A rack unit's painted steel front needs a dark facing that frames its sockets and lights and hides the cut edges round the lamps. Measured from the middle of the case's underside, 1.2 below the steel front's lower edge (x right, z up, mm), the flat area runs from z 3.4 to 41.4 and is 439 wide. The steel has windows of 15.8 x 17 at (6,17.6) and 17.2 x 17.6 at (26.2,17.9), both with 0.5 corners, for sockets that stand 0.3 ahead of it. Four 3 mm lamps pass through 4 mm holes at z 14.7, x -76, -67.3, -58.6 and -49.9, and end 0.6 ahead of the steel. A 1.5 mm pinhole at (39.6,13.8) must stay easy to find with a pin. Fingers and plugs rub the face in room air up to 50 °C. Make 3,000 a year.

The sockets stand 0.3 mm ahead of the steel, so a 0.3 mm film brings the face level with them. Polycarbonate film stands rubbing and 50 °C, and it comes with adhesive on its back. One stroke of a steel-rule die cuts the outline and every opening, which is cheap tooling for 3,000 a year.

The film is 358 x 30 mm, inside the flat area on all sides, with 3 mm corners that are slow to lift. Its lower edge at z 7.6 leaves 1.5 mm below the socket windows, about the narrowest web that such a die cuts cleanly.

The socket openings repeat the steel's windows. The lamp holes are 3.2 mm, smaller than the steel's 4 mm, so the film covers the raw edges and fits closely round each lamp. Round the pinhole the opening is 3 mm; it shows a ring of steel that guides the pin.

The model, in FreeCAD:

```python
"""Overlay, drawn flat: x and y are the brief's x and z, and z points forward from the steel's face."""

import FreeCAD as App
import Part
from FreeCAD import Vector

PLAY = 0.5                                  # round sockets, and the radius of their windows' corners
STANDOFF = 8
BOARD_T = 1.6
DECK = STANDOFF + BOARD_T
OVERLAY, OVERLAY_T, OVERLAY_CORNER, OVERLAY_Z = (358, 30), 0.3, 3, 22.6
LED_XS = [-76 + 8.7 * k for k in range(4)]
LED_Z = DECK + 5.1
LED_HOLE = 3.2
ERASE_X = 39.6
ERASE_Z = DECK + 4.2
ERASE_RING = 3
CONSOLE = (26.2, 16.2, 16.6)                # x, w, h
USB = (6, 14.8, 16)
FRONT_WINDOWS = [(x, DECK + h / 2, w + 2 * PLAY, h + 2 * PLAY) for x, w, h in (USB, CONSOLE)]


def rounded_plate(x, z, w, h, radius):
    plate = Part.makeBox(w, h, OVERLAY_T, Vector(x - w / 2, z - h / 2, 0))
    corners = [e for e in plate.Edges if abs(e.tangentAt(e.FirstParameter).z) > 0.9]
    return plate.makeFillet(radius, corners)


overlay = rounded_plate(0, OVERLAY_Z, *OVERLAY, OVERLAY_CORNER)

cutouts = [rounded_plate(x, z, w, h, PLAY) for x, z, w, h in FRONT_WINDOWS]
cutouts += [Part.makeCylinder(LED_HOLE / 2, OVERLAY_T, Vector(x, LED_Z, 0)) for x in LED_XS]
cutouts.append(Part.makeCylinder(ERASE_RING / 2, OVERLAY_T, Vector(ERASE_X, ERASE_Z, 0)))

for cutout in cutouts:
    overlay = overlay.cut(cutout)

result = overlay
Part.show(result)
```
